- Upright of a robot column, joining foot, lift motor, idler and the guide rods' head. x points along the arm from the column's axis; z is from the deck.
- Foot: groove floor at z = 9.5, x = 8.95 to 19.05. Two M4 screws come up at x = 14, y = ±11.
- Back face, x = 9: NEMA 17 motor (22 mm pilot, M3 on a 31 mm square), axis at z = 412, shaft forward; cable clamp, M3 at y = ±11, z = 348.
- Front face, x = 19: idler bracket, M3 at y = 0, z = 45 and 56; head block, M4 at y = ±7, z = 428; cap bracket, M3 at y = ±12, z = 437.3.
- Side face, y = -20: cable plate, M3 at x = 14, z = 218 and 228.
- A carriage passes at x = 21, from z = 14 to 420; its bracket passes at y = 23.5.
- A stalled arm pushes up with 66 N at x = 134.
- Quantity: 150 yearly.

Most neighbours bolt to two parallel faces 10 mm apart, so drawn flat bar of 40 x 10 mm does the job at its stock size. Only ends, motor seat and holes need cutting. It is 6061 aluminium, 432.5 mm long.

If the spine alone took the stalled arm, it would see 66 x 120 = 7.9 N m. At the motor's hole, where 17.9 mm of width is left, that gives 7,900 / 298 = 27 MPa, far below yield.

The motor's pilot sits in a 22.1 mm hole right through, milled in the same set-up as both ends, so the motor's height is held from the foot. The motor's screw heads sink into 6 mm counterbores, 3.5 mm deep, because the carriage passes only 2 mm in front.

Threads for idler, head and cap brackets go right through. Those in the back, side and lower end are blind, 6 mm deep for M3 and 12 mm for the foot's M4.

The model, in FreeCAD:

```python
"""Spine."""

import FreeCAD as App
import Part
from FreeCAD import Vector

DOWN = Vector(0, 0, -1)
LEFT = Vector(-1, 0, 0)
RIGHT = Vector(1, 0, 0)
FRONT = Vector(0, -1, 0)
PITCH = {2: 0.4, 2.5: 0.45, 3: 0.5, 4: 0.7, 5: 0.8}  # ISO coarse threads
CLEAR = {2: 2.4, 2.5: 2.9, 3: 3.4, 4: 4.5, 5: 5.5}  # ISO 273 clearance holes
MOTOR_BOLTS = 31
MOTOR_PILOT = 22
BELT_PITCH = 2
PINION_TEETH = 20
GROOVE_Z = 9.5
SPINE_X, SPINE_W = (9, 19), 40
SPINE_TOP, SPINE_BOLT_Y, SPINE_THREAD_L, RIBBON_THREAD_L = 442, 11, 12, 6
MOTOR_SEAT = MOTOR_PILOT + 0.1
MOTOR_COUNTERBORE = (6, 3.5)
IDLER_Z = 22
IDLER_SCREW_Z = (45, 56)
LIFT_BELT_TEETH = 410
LIFT_CENTRES = (LIFT_BELT_TEETH - PINION_TEETH) * BELT_PITCH / 2
LIFT_MOTOR_Z = IDLER_Z + LIFT_CENTRES
HEAD_Z = (423, 433)
HEAD_BOLT_Y = 7
BRACKET_BOLT_Y = 12
BRACKET_BOLT_Z = 437.3
RIBBON_Z = 223
CABLE_CLAMP_Z = 348
CABLE_CLAMP_BOLT_Y = 11
CABLE_CLAMP_THREAD_L = 6


def grid(centre, pitch):
    """The four corners of a rectangle of holes."""
    return [(centre[0] + i * pitch[0] / 2, centre[1] + j * pitch[1] / 2) for i in (-1, 1) for j in (-1, 1)]


def level(z, points):
    return [(x, y, z) for x, y, *_ in points]


def block(x, y, z):
    """A box between three pairs of limits."""
    return Part.makeBox(x[1] - x[0], y[1] - y[0], z[1] - z[0], Vector(x[0], y[0], z[0]))


def across(width, middle=0):
    return middle - width / 2, middle + width / 2


def bore(shape, d, depth, way, points):
    """Holes into a face that looks that way."""
    return shape.cut([Part.makeCylinder(d / 2, depth, Vector(*point), way * -1) for point in points])


def drilled(shape, d, depth, way, points):
    """Blind holes that end in the drill's point."""
    shape = bore(shape, d, depth, way, points)
    return shape.cut([Part.makeCone(d / 2, 0, 0.3 * d, Vector(*point) - way * depth, way * -1) for point in points])


def tapped(shape, m, depth, way, points):
    """Blind threads, drilled three pitches deeper."""
    shape = bore(shape, m, depth, way, points)
    return drilled(shape, m - PITCH[m], depth + 3 * PITCH[m], way, points)


LIFT_MOTOR_BOLTS = grid((0, LIFT_MOTOR_Z), (MOTOR_BOLTS, MOTOR_BOLTS))
CABLE_CLAMP_BOLTS = [(SPINE_X[0], y, CABLE_CLAMP_Z) for y in (-CABLE_CLAMP_BOLT_Y, CABLE_CLAMP_BOLT_Y)]
SPINE_BOLTS = [(sum(SPINE_X) / 2, y) for y in (-SPINE_BOLT_Y, SPINE_BOLT_Y)]
RIBBON_PLATE_BOLTS = [(sum(SPINE_X) / 2, -SPINE_W / 2, z) for z in across(10, RIBBON_Z)]

back, face = SPINE_X
spine = block(SPINE_X, across(SPINE_W), (GROOVE_Z, SPINE_TOP))
spine = bore(spine, 3, face - back, RIGHT, [(face, 0, z) for z in IDLER_SCREW_Z])
# the lift motor's NEMA 17 face, and the threads for head block, brackets, cable clamp and foot
spine = bore(spine, MOTOR_SEAT, face - back, LEFT, [(back, 0, LIFT_MOTOR_Z)])
spine = bore(spine, CLEAR[3], face - back, RIGHT, [(face, y, z) for y, z in LIFT_MOTOR_BOLTS])
spine = bore(spine, *MOTOR_COUNTERBORE, RIGHT, [(face, y, z) for y, z in LIFT_MOTOR_BOLTS])
spine = bore(spine, 4, face - back, RIGHT, [(face, y, sum(HEAD_Z) / 2) for y in (-HEAD_BOLT_Y, HEAD_BOLT_Y)])
spine = bore(spine, 3, face - back, RIGHT, [(face, y, BRACKET_BOLT_Z) for y in (-BRACKET_BOLT_Y, BRACKET_BOLT_Y)])
spine = tapped(spine, 3, CABLE_CLAMP_THREAD_L, LEFT, CABLE_CLAMP_BOLTS)
spine = tapped(spine, 3, RIBBON_THREAD_L, FRONT, RIBBON_PLATE_BOLTS)
spine = tapped(spine, 4, SPINE_THREAD_L, DOWN, level(GROOVE_Z, SPINE_BOLTS))

result = spine.removeSplitter()
Part.show(result)
```
